- Main pressure body of a small underwater vehicle; everything else is carried on it. 50 a year.
- 15 bar outside, air inside, sea water. Weight saved here can hang lower as ballast.
- Datum: lift tunnel's axis, x forward. End faces at x = 183 and −175; outside Ø105.
- Each end takes a seat: Ø100.8 for 12 mm, then Ø99.8 to 25 mm, with O-rings for a Ø100 bore at 16 and 21 mm. Three M3 countersunk screws 10 mm in, one on top and two 30° either side of the bottom.
- Welded-in pieces: tunnel, Ø78 on top and Ø76 below; Ø28 bosses on top at −124 and below at −124 and 132; Ø23 bosses at 50, 40° either side of the top; Ø16 bosses below at 80 and −88.
- Lead ways each side: Ø8 at 33, level; Ø6 at −120.5, 36.9° below level.
- Hollow side wings need Ø3 vents at −22, −8, 6 and 20.

The tube must stand 15 bar, take welds all round and still seal at both ends. I turn it from 6061, which welds well, and mill the large holes.

The wall is 3 mm at the tunnel and behind the seats. Two bays, 100 and 91 mm long, are bored to Ø101, leaving 2 mm. Hoop stress there is 1.5 × 52.5 / 2 = 39 N/mm², and the bays save about 160 g for ballast. Outside pressure buckles such a tube before it crushes it: taken as round and 2 mm thick all along the 308 mm between the seats, it would buckle at about 32 bar, twice the load.

Each mouth is Ø101 for its first 12 mm and then narrows by a 20° lead-in to the Ø100 seal bore. The O-rings therefore pass the screw holes without being squeezed against their edges. The seal bores are cut after welding, because the heat pulls the tube out of round.

Holes for welded pieces are 0.2 mm wider than the piece. The lead ways are 0.5 mm wider than the leads' own ways, which leaves room for the welding jig.

The model, in CadQuery:

```python
"""Hull tube. It lies along z here: the brief's x is z, forward from the lift tunnel's axis, with y up and x to port."""

import math
import cadquery as cq

HULL_D, HULL_WALL, HULL_AFT, HULL_FORE = 105, 3, -175, 183
SKID_Y, SKID_DROP = 84, 63
HULL_R = HULL_D / 2
HULL_SEAL_D, HULL_SEAL_DEPTH, HULL_MOUTH_D, HULL_MOUTH_DEPTH = 100, 26, 101, 12  # the wider mouth lets the O-rings pass the screw holes uncut
HULL_BAY_D, HULL_BAYS = 101, ((-147, -47), (64, 155))  # a wall of 2 fore and aft of the tunnel, so that the weight can lie low
SEAT_SCREW_IN, SEAT_SCREW_ANGLES = 10, (90, 240, 300)  # the lower two face the gap between the two battery tubes that hang below the hull, where a straight driver reaches them
TUNNEL_RIM_D = 78
TUNNEL_FOOT_D = 76
WELD_GAP = 0.2
LEAD_IN = 0.5
SEAL_LEAD = LEAD_IN / math.tan(math.radians(20))
PORT_D = 28
TETHER_X = -124
GAUGE_X = 132
SHOULDER_X = 50
SHOULDER_ANGLES = (50, 130)
SHOULDER_D = 23
WEIGHT_STACKS = ((80, 4, 20), (-88, 2, 12))
WEIGHT_BOSS_D = 16
M3_CLEAR = 3.4
M3_SINK = 6.8
WING_WAY_X, WING_WAY_D, WAY_PLAY = 33, 8, 0.5  # the holes in the tubes are wider by the play, for the welding jig
WING_CORES = (-22, -8, 6, 20)
WING_VENT_D = 3
STRUT_AFT_X = -110
STRUT_HOLE_PITCH = 21
STRUT_WAY_D, STRUT_WAY_X = 6, STRUT_AFT_X - STRUT_HOLE_PITCH / 2
STRUT_ANGLE = math.degrees(math.atan2(SKID_DROP, SKID_Y))


def turned(*corners):
    """A turned piece, from the (diameter, z) corners of half its section."""
    return cq.Workplane("XZ").polyline([(d / 2, z) for d, z in corners]).close().revolve(360, (0, 0, 0), (0, 1, 0))


def band(bore, d, start, end):
    """A plain ring, bore or groove."""
    return turned((bore, start), (d, start), (d, end), (bore, end))


def polar(r, angle):
    return r * math.cos(math.radians(angle)), r * math.sin(math.radians(angle))


def radial(angle, r, z):
    """A workplane at a place on a turned piece's side, looking outward."""
    return cq.Workplane(cq.Plane(origin=(*polar(r, angle), z), xDir=(0, 0, 1), normal=(*polar(1, angle), 0)))


HULL_WAYS = [(angle, WING_WAY_X, WING_WAY_D + WAY_PLAY) for angle in (0, 180)] + [(angle, STRUT_WAY_X, STRUT_WAY_D + WAY_PLAY) for angle in (-STRUT_ANGLE, 180 + STRUT_ANGLE)]
HULL_VENTS = [(angle, z, WING_VENT_D) for angle in (0, 180) for z in WING_CORES]
HULL_PORTS = ((90, TETHER_X), (270, TETHER_X), (270, GAUGE_X))
HULL_BOSSES = [(angle, SHOULDER_X, SHOULDER_D) for angle in SHOULDER_ANGLES] + [(270, x, WEIGHT_BOSS_D) for x, *_ in WEIGHT_STACKS]
HULL_SCREWS = [(angle, z) for z in (HULL_FORE - SEAT_SCREW_IN, HULL_AFT + SEAT_SCREW_IN) for angle in SEAT_SCREW_ANGLES]

hull = band(HULL_D - 2 * HULL_WALL, HULL_D, HULL_AFT, HULL_FORE)
for face, way in ((HULL_AFT, 1), (HULL_FORE, -1)):
    steps = ((0, 0), (HULL_MOUTH_D, 0), (HULL_MOUTH_D, HULL_MOUTH_DEPTH), (HULL_SEAL_D, HULL_MOUTH_DEPTH + SEAL_LEAD), (HULL_SEAL_D, HULL_SEAL_DEPTH), (0, HULL_SEAL_DEPTH))
    hull = hull.cut(turned(*((d, face + way * depth) for d, depth in steps)))
for bay in HULL_BAYS:
    hull = hull.cut(band(0, HULL_BAY_D, *bay))
hull = hull.faces("<Z or >Z").edges().chamfer(0.3)

for angle, z, d in [(90, 0, TUNNEL_RIM_D), (270, 0, TUNNEL_FOOT_D), *((*port, PORT_D) for port in HULL_PORTS), *HULL_BOSSES]:
    hull = hull.cut(radial(angle, 0, z).circle((d + WELD_GAP) / 2).extrude(HULL_D))
for angle, z, d in HULL_WAYS + HULL_VENTS:
    hull = hull.cut(radial(angle, HULL_R, z).circle(d / 2).extrude(-2 * HULL_WALL))
for angle, z in HULL_SCREWS:
    hull = hull.copyWorkplane(radial(angle, HULL_R, z)).pushPoints([(0, 0)]).cskHole(M3_CLEAR, M3_SINK, 90, 2 * HULL_WALL)

result = hull
```
